This is the turning body of an unpowered conveyor end roller. Belts drive it by friction at about 710 rpm. Positions are from end face A.

- Flat belt, 200 mm wide, centred at 106 mm. It must track by itself. Under its centre is a rib 10 mm wide and 1.5 mm high.
- Round belt, 4 mm, at 216 mm.
- The flat belt may not bend round less than 22 mm. Nothing may exceed 30 mm diameter.
- A steel stub journal enters each end: shank 8.015 mm across and 16 mm long, relieved for 1 mm under a 13 mm flange. The two flanges seat 236 mm apart. Both shanks go in wet with retaining compound.
- Radial load 200 N, spread; sag 0.1 mm at most between bearings 250 mm apart.
- Mass 0.38 kg at most.
- Washed daily at up to 80 °C with mild detergent; no hollows that hold water.
- 600 a year.

The mass limit rules out solid steel, and a tube would have a hollow to seal. A solid aluminium bar weighs 0.34 kg. Even at its groove diameter throughout, it sags only 0.05 mm.

It is turned from bar and anodised. The rib needs a groove at the belt's centre, where a single crown would peak, so there are two lands, each rising from 26 to 26.8 mm over 35 mm tapers. The belt's edges lie on the outer tapers, which steer it back.

The middle groove is 14 mm wide with a 22.5 mm root, 0.25 mm below the rib. An 8 mm groove with the same root holds the round belt between flanks that lean 20°. Edges are rounded to 0.5 mm.

Each end has an 8 mm socket reamed 17 mm deep, a light press fit for the shank. The retaining compound keeps water out of the room left behind the shank, which the press fit alone may not. The sockets are plugged during anodising, since the layer would tighten the fit. The pilot hole runs to 21 mm, so the reamer has room. A 60° cone at the mouth takes the tailstock centre while the outside is turned, and it lies within the journal's relief.

CAD program (CadQuery, mm):

```python
"""Body."""

import math
import cadquery as cq

BODY_D = 26
CROWN_D = 26.8
LAND_L = 99
TAPER_L = 35  # each land rises to its crown over this length from both ends, which centres the belt
WIDE_GROOVE = 14
NARROW_GROOVE = 8
END_LAND = 16
ROOT_D = 22.5  # clears a belt rib 1.5 high at most; the crowns do the tracking
FLANK_ANGLE = 20
BODY_EDGE_R = 0.5
LANDS_AT = (0, LAND_L + WIDE_GROOVE)
GROOVES = [(at + LAND_L, width) for at, width in zip(LANDS_AT, (WIDE_GROOVE, NARROW_GROOVE))]
BODY_L = 2 * LAND_L + WIDE_GROOVE + NARROW_GROOVE + END_LAND
FLANK_RUN = (BODY_D - ROOT_D) / 2 * math.tan(math.radians(FLANK_ANGLE))
SOCKET_D, SOCKET_L = 8, 17  # reamed H7 for a journal
PILOT_D, PILOT_L = 7.8, 21  # drilled ahead of the reamer
DRILL_POINT = 140
CENTRE_D, CENTRE_ANGLE = 9, 60  # seat for the tailstock centre and lead-in


def point_length(d, angle=DRILL_POINT):
    """Height of a cone of that diameter and included angle."""
    return d / 2 / math.tan(math.radians(angle / 2))


def centre_hole(d, depth, mouth):
    """The room that a drill leaves below z = 0, with a cone for a centre at its mouth."""
    return (
        cq.Workplane("XZ")
        .polyline([(0, 0), (0, -depth - point_length(d)), (d / 2, -depth),
                   (d / 2, -point_length(mouth - d, CENTRE_ANGLE)), (mouth / 2, 0)])
        .close()
        .revolve(360, (0, 0, 0), (0, 1, 0))
    )


r, crown, root = BODY_D / 2, CROWN_D / 2, ROOT_D / 2
outline = [(0, 0)]
for start, (end, width) in zip(LANDS_AT, GROOVES):
    outline += [(r, start), (crown, start + TAPER_L), (crown, end - TAPER_L), (r, end)]
    outline += [(root, end + FLANK_RUN), (root, end + width - FLANK_RUN)]
outline += [(r, BODY_L - END_LAND), (r, BODY_L), (0, BODY_L)]
body = (
    cq.Workplane("XZ")
    .polyline(outline)
    .close()
    .revolve(360, (0, 0, 0), (0, 1, 0))
    .edges("%CIRCLE")
    .filter(lambda e: math.isclose(e.radius(), r, abs_tol=1e-6))
    .fillet(BODY_EDGE_R)
)

socket = centre_hole(PILOT_D, PILOT_L, CENTRE_D).union(
    cq.Workplane("XY").circle(SOCKET_D / 2).extrude(-SOCKET_L)
)
# a socket in each end
body = body.cut(socket.rotate((0, 0, 0), (1, 0, 0), 180)).cut(socket.translate((0, 0, BODY_L)))

result = body
```
